Design the shaft of a small rotary axis that turns parts under a glue nozzle at up to 120 rpm.

All distances are along the shaft from the outer face of its mounting plate. Behind it sit two ball bearings, 15 bore and 9 wide, at 8 to 17 and 20 to 29. A belt pulley of 15 bore fills 32 to 48, with an M3 set screw at 44.5. Spacer rings on the shaft fill the gaps at 17 to 20 and 29 to 32. A 15 x 1 locknut, 5 thick, follows at 48 and clamps the whole stack. The plate's bore in front of the bearings is 26.

Ahead of the plate, a clamping coupling of 10 bore grips from 8 to 23. A 6 mm pin (g6) on the next shaft comes back through the coupling as far as 3 and must be held straight by your part.

A part in the chuck loads it with 10 N, 90 ahead, and the drive with 0.84 N m. The room is dry, but glue may drip. 200 a year.

Everything behind the plate has a 15 mm bore, so the rear is one plain 15 mm journal with an M15 x 1 thread at its end. A 19 mm collar, 3 mm long, stops the front bearing's inner ring, and the locknut draws the stack against it. A flat 0.5 mm deep gives the set screw its seat.

The nose is 10 mm, for the coupling. It is reamed to 6 mm for the pin, which lies in it over 20 mm and so carries the overhang that a flexible coupling cannot. That leaves a 2 mm wall. At the nose's root, 95 mm from the load, the bending stress is 10 x 95 / 98 = 10 MPa. The drive adds 840 / 196 = 4 MPa of shear, which makes 12 MPa together, far below the 200 MPa or so at which the steel yields.

The spindle is turned from stainless 303, which cuts well and does not rust. Journal, collar and thread are made in one chucking. The nose is then turned and reamed while the journal is held in soft jaws, so that both run true to each other.

CAD program (build123d, mm):

```python
"""Spindle."""

from build123d import *

UP = (0, 0, 1)
DOWN = (0, 0, -1)
CUT = Mode.SUBTRACT
LEAD_IN = 0.5
R_BEARING = (15, 32, 9)
R_BEARING_Z = (-29, -17)
R_NUT_Z, R_FLAT_Z, R_NOSE_D = -48, -44.5, 10
COUPLING_Z = (8, 43)
SPIGOT_D = 6
SPIGOT_Z = 3


def pair(half):
    return (-half, half)


def about(middle, pitch):
    return (middle - pitch / 2, middle + pitch / 2)


def rect(xs, ys, r=0):
    return [(xs[0], ys[0], r), (xs[1], ys[0], r), (xs[1], ys[1], r), (xs[0], ys[1], r)]


def outline(corners, *voids):
    """A sketch from corners (x, y) or (x, y, radius), less its voids."""
    with BuildSketch() as sketch:
        for ring in (corners, *voids):
            Polygon(*[p[:2] for p in ring], align=None, mode=Mode.ADD if ring is corners else CUT)
        for x, y, r in [p for ring in (corners, *voids) for p in ring if len(p) > 2 and p[2]]:
            fillet(sketch.vertices().sort_by_distance((x, y, 0))[0], r)
    return sketch.sketch


def prism(sketch, span, plane=Plane.XY, mode=Mode.ADD):
    extrude(plane.offset(span[0]) * sketch, span[1] - span[0], dir=plane.z_dir, mode=mode)


def block(xs, ys, zs, r=0, mode=Mode.ADD):
    prism(outline(rect(xs, ys, r)), zs, mode=mode)


def turned(profile, points=((0, 0, 0),), way=UP, mode=Mode.ADD):
    """Revolves a profile of (diameter, length) about the given way at each point."""
    body = Solid.revolve(Face(Wire.make_polygon([(d / 2, 0, z) for d, z in profile])), 360, Axis.Z)
    add([Plane(p, z_dir=way).location * body for p in points], mode=mode)


def drilled(points, way, d, depth, blind=False):
    turned([(0, 0), (d, 0), (d, depth), (0, depth + 0.3 * d * blind)], points, way, CUT)


def lead_in(points, way, d):
    turned([(0, 0), (d + 2 * LEAD_IN, 0), (d, LEAD_IN), (0, LEAD_IN)], points, way, CUT)


seat, collar, nose, tail = R_BEARING[0], R_BEARING_Z[1] + R_BEARING[2], COUPLING_Z[0] + 15, R_NUT_Z - 7
with BuildPart() as p:
    turned([(0, tail), (seat - 1.6, tail), (seat, tail + 0.8), (seat, collar), (19, collar), (19, collar + 3),
            (R_NOSE_D, collar + 3), (R_NOSE_D, nose - 0.5), (R_NOSE_D - 1, nose), (0, nose)])
    block(pair(6), (seat / 2 - 0.5, seat), about(R_FLAT_Z, 4), mode=CUT)  # flat for the pulley's set screw
    drilled([(0, 0, nose)], DOWN, SPIGOT_D - 0.2, nose - SPIGOT_Z + 3, True)
    drilled([(0, 0, nose)], DOWN, SPIGOT_D, nose - SPIGOT_Z + 1)  # reamed for the pin on the next shaft
    lead_in([(0, 0, nose)], DOWN, SPIGOT_D)

result = p.part
```
